We need a post that hangs under a carriage plate and holds a leaf-spring pawl at the right height for a gear wheel. Datum is the wheel's axis, x right and y back, with heights measured down from the plate's underside.

The leaf is 10 mm wide and must run 40 to 50 mm down. It screws to a front-facing surface at y = 79, with M3 at x = -55, 35 and 45 mm down. It pushes with about 14 N sideways and 10 N along its length. The plate is 12 mm thick; an M5 x 20 screw comes down through it at (-54, 92), and 3 x 20 mm dowels at (-54, 83) and (-54, 101), flush with its top.

A wheel of 82.5 mm radius turns about the same axis, 21 to 32 mm down, and a fixed flange of 82 mm radius fills the top 8 mm. The floor is 62 mm down. The post works in high vacuum, so the screws in its blind threads are vented. Two a year.

A plain block does this. It is 10 x 26 mm in section and 50 mm long, milled from 303 bar, which cuts cleanly and needs no coating in vacuum. Its length puts the lower end level with the leaf's lower edge and leaves 12 mm to the floor.

The nearest corner, at (-49, 79), is 93 mm from the axis, so it passes the big wheel by more than 10 mm. The leaf's 14 N and 10 N, at right angles, make 17 N, and at 45 mm down that is only 0.8 N m. The 26 mm depth is there for the top joint: one M5 in the middle with a dowel 9 mm either side, so the post can't turn and comes back to the same place after service.

The top thread is 10 mm deep. The dowel holes are 9 mm deep, 1 mm more than the dowels reach. Two M3 threads in the front face, 10 mm apart, keep the leaf from pivoting on one screw.

The part in CadQuery (millimetres):

```python
"""Pawl post. The origin is its lower front left corner, which hangs at (-59, 79), 50 mm under the plate; x is right, y back and z up."""

import cadquery as cq

CARRIAGE_T = 12
CARRIAGE_Z = 692
PAWL_Z = 642
PAWL_POST = (10, 26)
PAWL_POST_SCREW, PAWL_DOWELS, PAWL_DOWEL_D, PAWL_DOWEL_L = (5, 13), [(5, 4), (5, 22)], 3, 20
PAWL_W = 10
PAWL_SCREWS = [(4, 0), (4, 10)]
PITCH = {2: 0.4, 3: 0.5, 4: 0.7, 5: 0.8, 6: 1, 8: 1.25, 12: 1.75}


def tapped(body, points, d, depth):
    """Blind threads, drilled three pitches deeper."""
    body = body.pushPoints(points).hole(d, depth)
    return body.pushPoints(points).hole(d - PITCH[d], depth + 3 * PITCH[d])


height = CARRIAGE_Z - PAWL_Z
top = cq.Workplane("XY", origin=(0, 0, height))
front = cq.Workplane("XZ", origin=(0, 0, PAWL_W / 2))

post = cq.Workplane("XY").box(*PAWL_POST, height, centered=False)
post = tapped(post.copyWorkplane(top), [PAWL_POST_SCREW], 5, 10)
post = post.pushPoints(PAWL_DOWELS).hole(PAWL_DOWEL_D, PAWL_DOWEL_L - CARRIAGE_T + 1)
post = tapped(post.copyWorkplane(front), PAWL_SCREWS, 3, 9)

result = post
```
